A loading robot's forearm rolls about its own length and carries a tilting wrist with its two motors. Datum: the rear joint face, on the roll axis.

1. Rear: a 142 mm ring with a 62 mm pilot bore 4 mm deep, twelve M6 threads on a 124 mm circle, and a 6 mm pin at 52 mm radius, 30° from the top toward the gear's side and midway between two threads.
2. Tilt axis 390 mm ahead. The wrist is 46 mm wide within 45 mm of this axis and 75 mm wide beyond, and sweeps 103 mm radius. Its zero notch, 4 mm wide, lies 14 mm above the axis on the gear's side.
3. One side: a gear with a 48 mm pilot, its 62 mm flange seated 31 mm off centre, six M3 on 55 mm. Other side: a 72 x 9 mm bearing from 31 mm off centre, free to slide.
4. Motors: 60 mm square, 91 mm long, lying across, 156 and 237 mm ahead, adjustable by 4 mm each way. Their plates seat 46 mm off centre, the first on the gear's side and the second on the bearing's, with M4 at 81 x 48 mm. Belts run outside them.
5. A 13 mm loom enters along the axis.
6. At the rear, from the drives' peaks: 412 N m bending, 74 N m torsion.
7. Everything rolls within 200 mm. 300 a year.

It has to be light, hollow and stiff, with true seats on three sides. An A356 sand casting gives the cored shape, and milling finishes the seats.

The body is 100 mm high and 112 mm across its side faces, which leaves room for belt covers inside the 200 mm circle. Each face has a belt room 76 mm wide and 10 mm deep, whose floor is the plates' seat. The motors pass through 70 mm square windows: 60 mm plus 8 mm of adjustment leaves 1 mm each side.

The fork is 80 mm wide and cut to 110 mm radius, 7 mm clear of the wrist's sweep. Bosses inside the cheeks give depth for the gear's pilot and the bearing. They come to 25 mm off centre, 2 mm clear of the wrist's narrow part. The bearing's bore runs 1 mm past the ring's place before it meets a lip, so the ring can float.

At the back a 78 mm neck with a 56 mm bore passes the loom. At 412 N m it sees 12 MPa, without counting its crossed ribs. A 3 mm spigot centres the joint, and the pin sets its angle.

The part in build123d (millimetres):

```python
"""Forearm. The roll axis is x, with forward toward -x and z up; the rear joint face is at x = -235, the tilt axis at x = -625, and the gear's side is -y.
J4 is the roll, J5 the tilt and J6 the tool's turn."""

import math
from collections import namedtuple
from functools import cache
from build123d import *

FOREARM = 625  # along J4 to the wrist centre
STOCK = 3  # on the machined faces of castings
DRAFT = 1.2
LEAD = 0.5
SNUG = 0.01
SPIGOT_PLAY = 0.1
PITCH = {3: 0.5, 4: 0.7, 5: 0.8, 6: 1, 8: 1.25, 10: 1.5, 12: 1.75, 14: 2, 20: 1.5, 25: 1.5, 70: 2}
TAP_DRILL = {3: 2.5, 4: 3.3, 5: 4.2, 6: 5, 8: 6.8, 10: 8.5, 12: 10.2, 14: 12, 20: 18.5, 25: 23.5}
CLEARANCE = {3: 3.4, 4: 4.5, 5: 5.5, 6: 6.6, 8: 9, 10: 11, 14: 15.5, 16: 18}
MARK = 4  # width of the zero marks: at each joint's zero a gauge of this thickness enters a notch in both links
DRILL_POINT, JIG_POINT = 140, 118  # carbide; the high-speed steel drills that make plain blind holes
ADD = Mode.ADD
CUT = Mode.SUBTRACT


def top(z, x=0, y=0):
    return Plane((x, y, z), (1, 0, 0), (0, 0, 1))


def near(y, x=0, z=0):
    return Plane((x, y, z), (1, 0, 0), (0, -1, 0))


def far(y, x=0, z=0):
    return Plane((x, y, z), (1, 0, 0), (0, 1, 0))


def rear(x, y=0, z=0):
    return Plane((x, y, z), (0, 1, 0), (1, 0, 0))


def polar(r, angle):
    return r * math.cos(math.radians(angle)), r * math.sin(math.radians(angle))


def turned(plane, angle, r=0):
    """The plane, turned about its normal and then moved along its own x."""
    return Plane(plane.location * Rot(0, 0, angle) * Pos(r, 0, 0))


def circle_of(count, d, start=0):
    return [polar(d / 2, start + k * 360 / count) for k in range(count)]


def corners(w, h):
    return [(w / 2, h / 2), (-w / 2, h / 2), (-w / 2, -h / 2), (w / 2, -h / 2)]


def outline(*points):
    """A closed sketch through (x, y) corners; a third number is the corner's radius."""
    with BuildSketch(mode=Mode.PRIVATE) as sketch:
        Polygon(*[p[:2] for p in points], align=None)
        for x, y, r in (p for p in points if len(p) > 2):
            fillet(sketch.vertices().sort_by_distance((x, y, 0))[0], r)
    face = sketch.sketch.face()
    return face if face.normal_at().Z > 0 else -face


def oblong(w, h, r, x=0, y=0):
    return outline(*[(x + u, y + v, r) if r else (x + u, y + v) for u, v in corners(w, h)])


def disc(d, x=0, y=0):
    return Face(Wire.make_circle(d / 2, top(0, x, y)))


def stadium(length, d, x=0, y=0):
    with BuildSketch(mode=Mode.PRIVATE) as sketch:
        with Locations((x, y)):
            SlotCenterToCenter(length, d)
    return sketch.sketch.face()


def pad(sketch, plane, height, mode=ADD, draft=0):
    """Extrudes a sketch from a work plane; a negative height goes into it."""
    return extrude(plane * sketch, abs(height), dir=plane.z_dir * math.copysign(1, height), taper=draft, mode=mode)


def spin(profile, plane=Plane.XY, mode=ADD):
    """Revolves (diameter, height) corners about the plane's normal; a third number is the corner's radius."""
    half = Plane(plane.origin, plane.x_dir, -plane.y_dir) * outline(*[(p[0] / 2, *p[1:]) for p in profile])
    return revolve(half, Axis(plane.origin, plane.z_dir), mode=mode)


def pad_both(sketch, near_side, far_side, mode=ADD):
    """Extrudes an (x, z) sketch to both sides of the parting plane y = 0, with draft."""
    for height in (near_side, -far_side):
        pad(sketch, near(0), height, mode, DRAFT)


def rod(d, start, end, plane=Plane.XY, mode=ADD, bore=0):
    return spin([(bore, start), (d, start), (d, end), (bore, end)], plane, mode)


Flat = namedtuple("Flat", "plane w h r above", defaults=(0, STOCK + 3))  # a faced rectangle
Seat = namedtuple("Seat", "plane d depth lead inner above", defaults=(0, 0, 0, STOCK + 3))  # a round seat, or a ring round a spigot
Holes = namedtuple("Holes", "plane spots kind d depth through above", defaults=(False, 0))  # kind: drill, tap, ream, spot
Notch = namedtuple("Notch", "plane length depth")  # a zero mark along the plane's x


def tapped(plane, spots, m, depth, through=False):
    return Holes(plane, spots, "tap", m, depth, through)


def drilled(plane, spots, d, depth):
    return Holes(plane, spots, "drill", d, depth, True)


def reamed(plane, spots, d, depth, through=False):
    return Holes(plane, spots, "ream", d, depth, through)


def pilot_hole(holes):
    """Diameter and full depth of the drill that goes first."""
    if holes.kind == "tap":
        return TAP_DRILL[holes.d], holes.depth + (0.5 if holes.through else 2.5 * PITCH[holes.d])
    if holes.kind == "ream":
        return holes.d - 0.2, holes.depth + 0.5
    return holes.d, holes.depth + 0.5 * holes.through


def places(holes, lift=0):
    return [holes.plane.location * Pos(x, y, lift) for x, y in holes.spots]


def machine(*features):
    """Cuts flats, seats, notches and holes from the part being built."""
    for f in features:
        if isinstance(f, Flat):
            pad(oblong(f.w, f.h, f.r), f.plane, f.above, CUT)
        elif isinstance(f, Seat):
            wall = [(f.d, -f.lead), (f.d + 2 * f.lead, 0), (f.d + 2 * f.lead, f.above)] if f.lead else [(f.d, f.above)]
            spin([(f.inner, -f.depth), (f.d, -f.depth), *wall, (f.inner, f.above)], f.plane, CUT)
        elif isinstance(f, Notch):
            pad(stadium(f.length, MARK, f.length / 2), f.plane.offset(1), -f.depth - 1, CUT)
        else:
            d, depth = pilot_hole(f)
            angle = JIG_POINT if f.kind == "drill" and not f.through else DRILL_POINT
            point = 0 if f.kind == "spot" else d / 2 / math.tan(math.radians(angle / 2))
            wall = [(f.d, -f.depth), (d, -f.depth)] if d != f.d else []
            tool = spin([(0, f.above), (f.d, f.above), *wall, (d, -depth), (0, -depth - point)], mode=Mode.PRIVATE)
            with Locations(*places(f)):
                add(tool, mode=CUT)


def blend(part, radius, test):
    """Rounds the edges of the part being built whose box passes the test."""
    fillet([e for e in part.edges() if test(e.bounding_box())], radius)


Wave = namedtuple("Wave", "output case flange depths cup case_spots case_screw out_spots out_screw ratio sunk", defaults=(0,))
J5_OUTPUT_SPOTS = circle_of(8, 26)
J5_DOWEL_SPOTS = J5_OUTPUT_SPOTS[:1]
WAVE17 = Wave(40, 48, 62, (2, 10, 26.5, 26.5), 43, circle_of(6, 55, 30), 3, [spot for spot in J5_OUTPUT_SPOTS if spot not in J5_DOWEL_SPOTS], 4, 100)
BARREL = 142
BARREL_FRONT = -223
J4_OUTPUT_X = -60
FLOAT = 1
RING_THICK, NECK_PILOT = 11, 62
SHAFT_END = J4_OUTPUT_X - BARREL_FRONT + 1 + RING_THICK
NECK_SPOTS, NECK_DOWEL = circle_of(12, 124, 15), polar(52, 60)
FORE_HEIGHT, FORE_HALF, FORE_BACK = 100, 56, -345  # FORE_BACK: centre of its round back end
NECK, NECK_BORE, NECK_RIB, NECK_FLANGE = 78, 56, (14, 90), 11
NECK_X = J4_OUTPUT_X - SHAFT_END
FORK_GAP, FORK_DEPTH, FORK_BOSS, FORK_BOSS_Y = 80, 110, 86, 25
RECESS, RECESS_Y = 76, 46  # belt room under each cover
COVER_SCREW = 4
COVER_SCREW_LINE = 43.5
BELT_PITCH, PULLEY_TEETH, J5_BELT, J6_BELT = 4.5, 20, 558, 396  # S4.5M, 6 wide
J5_MOTOR_X, J6_MOTOR_X = (-FOREARM + (belt - BELT_PITCH * PULLEY_TEETH) / 2 for belt in (J5_BELT, J6_BELT))
MOTOR_WINDOW, MOTOR_PLATE_PITCH = (70, 70), (81, 48)
J5_OUTPUT_Y = -21
SUPPORT, SUPPORT_Y = (55, 72, 9), 31  # 6811 bearing and its inner face; its outer ring floats
J5_MARK_Z = 14
FORE_MID, FORE_SPAN = (FORE_BACK - FOREARM) / 2, FOREARM + FORE_BACK
COVER_SCREW_SPOTS = [(s * (FORE_SPAN / 2 + COVER_SCREW_LINE), 0) for s in (1, -1)] + corners(118, 2 * COVER_SCREW_LINE)
Side = namedtuple("Side", "face recess cover_holes plate_holes")


def forearm_side(looking, sign, motor_x):
    floor = looking(sign * RECESS_Y, FORE_MID)
    face = looking(sign * FORE_HALF, FORE_MID)
    return Side(Flat(face, FORE_SPAN + FORE_HEIGHT + 4, FORE_HEIGHT + 4), Flat(floor, FORE_SPAN + RECESS, RECESS, RECESS / 2 - 0.01, FORE_HALF - RECESS_Y + 1),
                tapped(face, COVER_SCREW_SPOTS, COVER_SCREW, 9.5), tapped(looking(sign * RECESS_Y, motor_x), corners(*MOTOR_PLATE_PITCH), 4, 8))


NEAR_SIDE, FAR_SIDE = forearm_side(near, -1, J5_MOTOR_X), forearm_side(far, 1, J6_MOTOR_X)
J5_FLANGE_Y = J5_OUTPUT_Y - WAVE17.depths[1]
J5_CASE_BORE = Seat(near(-RECESS_Y, -FOREARM), WAVE17.flange + 1, RECESS_Y + J5_FLANGE_Y)
J5_PILOT = Seat(near(J5_FLANGE_Y, -FOREARM), WAVE17.case, 1 - J5_FLANGE_Y - FORK_BOSS_Y, LEAD)
J5_CASE_HOLES = tapped(J5_PILOT.plane, WAVE17.case_spots, 3, -J5_FLANGE_Y - FORK_BOSS_Y, True)
SUPPORT_BORE = Seat(far(RECESS_Y, -FOREARM), SUPPORT[1] + SNUG, RECESS_Y - SUPPORT_Y + FLOAT, LEAD)
SUPPORT_LIP = Seat(SUPPORT_BORE.plane, SUPPORT[1] - 6, RECESS_Y - FORK_BOSS_Y + 1)
CHEEK_MARK = Notch(turned(near(-FORE_HALF, -FOREARM, J5_MARK_Z), 180, FORE_HEIGHT / 2 - 5), 7, FORE_HALF - FORK_GAP / 2 + 0.5)
NECK_FACE = Seat(rear(NECK_X), BARREL + 4, inner=NECK_PILOT - SPIGOT_PLAY, above=STOCK + 4)
NECK_SPIGOT = Seat(rear(NECK_X + 3), NECK_PILOT + 8, above=STOCK + 1)
NECK_SCREW_HOLES = drilled(NECK_FACE.plane, NECK_SPOTS, CLEARANCE[6], NECK_FLANGE)
NECK_DOWEL_HOLE = reamed(NECK_FACE.plane, [(-NECK_DOWEL[0], NECK_DOWEL[1])], 6, 7)


@cache
def forearm_skin():
    with BuildPart() as skin:
        pad_both(stadium(FORE_SPAN, FORE_HEIGHT, FORE_MID), FORE_HALF + STOCK, FORE_HALF + STOCK)
        spin([(0, STOCK + 3), (NECK_PILOT + 2 * STOCK, STOCK + 3), (NECK_PILOT + 2 * STOCK, STOCK), (BARREL, STOCK), (BARREL, -NECK_FLANGE, 2), (NECK, -NECK_FLANGE, 5), (NECK, FORE_BACK - NECK_X), (0, FORE_BACK - NECK_X)], rear(NECK_X))
        for turn in (0, 90):
            rib = outline((NECK_RIB[1] / 2, NECK_RIB[0] / 2, 3), (0, NECK_RIB[0]), (-NECK_RIB[1] / 2, NECK_RIB[0] / 2, 3), (-NECK_RIB[1] / 2, -NECK_RIB[0] / 2, 3), (0, -NECK_RIB[0]), (NECK_RIB[1] / 2, -NECK_RIB[0] / 2, 3))
            pad(rib.rotate(Axis.Z, turn), rear(NECK_X - 2), FORE_BACK - NECK_X + 2)
        blend(skin, 3, lambda e: FORE_BACK + 20 < e.min.X and e.max.X < FORE_BACK + FORE_HEIGHT / 2 + 1 and min(e.size.Y, e.size.Z) > 20 and e.size.Y < NECK / 2)
    return skin.part


@cache
def forearm_casting():
    with BuildPart() as casting:
        add(forearm_skin())
        # fork, with a round boss inside each cheek
        pad(disc(2 * FORK_DEPTH), near(FORK_GAP / 2, -FOREARM), FORK_GAP, CUT)
        for plane in (near(-FORK_BOSS_Y, -FOREARM), far(FORK_BOSS_Y, -FOREARM)):
            spin([(0, 0), (FORK_BOSS, 0, 3), (FORK_BOSS, FORK_GAP / 2 - FORK_BOSS_Y + 1), (0, FORK_GAP / 2 - FORK_BOSS_Y + 1)], plane)
        # belt rooms, motor room and its windows
        for side in (NEAR_SIDE, FAR_SIDE):
            pad(stadium(FORE_SPAN, RECESS - 5), side.recess.plane.offset(2), 20, CUT)
        room_front = J6_MOTOR_X - MOTOR_WINDOW[0] / 2
        room = outline((room_front, 6 - FORE_HEIGHT / 2, 5), (FORE_BACK + 30, 6 - FORE_HEIGHT / 2, 40), (FORE_BACK + 30, FORE_HEIGHT / 2 - 6, 40), (room_front, FORE_HEIGHT / 2 - 6, 5))
        pad(room, near(FORK_GAP / 2), FORK_GAP, CUT)
        for x in (J5_MOTOR_X, J6_MOTOR_X):
            pad(oblong(*MOTOR_WINDOW, 5, x), near(FORE_HALF), 2 * FORE_HALF, CUT)
        pad(disc(26, FORE_BACK + 15), near(FORE_HALF), 2 * FORE_HALF, CUT)
        rod(NECK_BORE, FORE_BACK, NECK_X + 12, rear(0), CUT)
        rod(WAVE17.case - 2 * STOCK, 0, FORE_HALF, near(0, -FOREARM), CUT)
        rod(SUPPORT_LIP.d - 2 * STOCK, 0, FORE_HALF, far(0, -FOREARM), CUT)
    return casting.part


with BuildPart() as forearm:
    add(forearm_casting())
    machine(*NEAR_SIDE, J5_CASE_BORE, J5_PILOT, J5_CASE_HOLES, CHEEK_MARK)
    machine(*FAR_SIDE, SUPPORT_LIP, SUPPORT_BORE)
    machine(NECK_FACE, NECK_SPIGOT, NECK_SCREW_HOLES, NECK_DOWEL_HOLE)

result = forearm.part
```
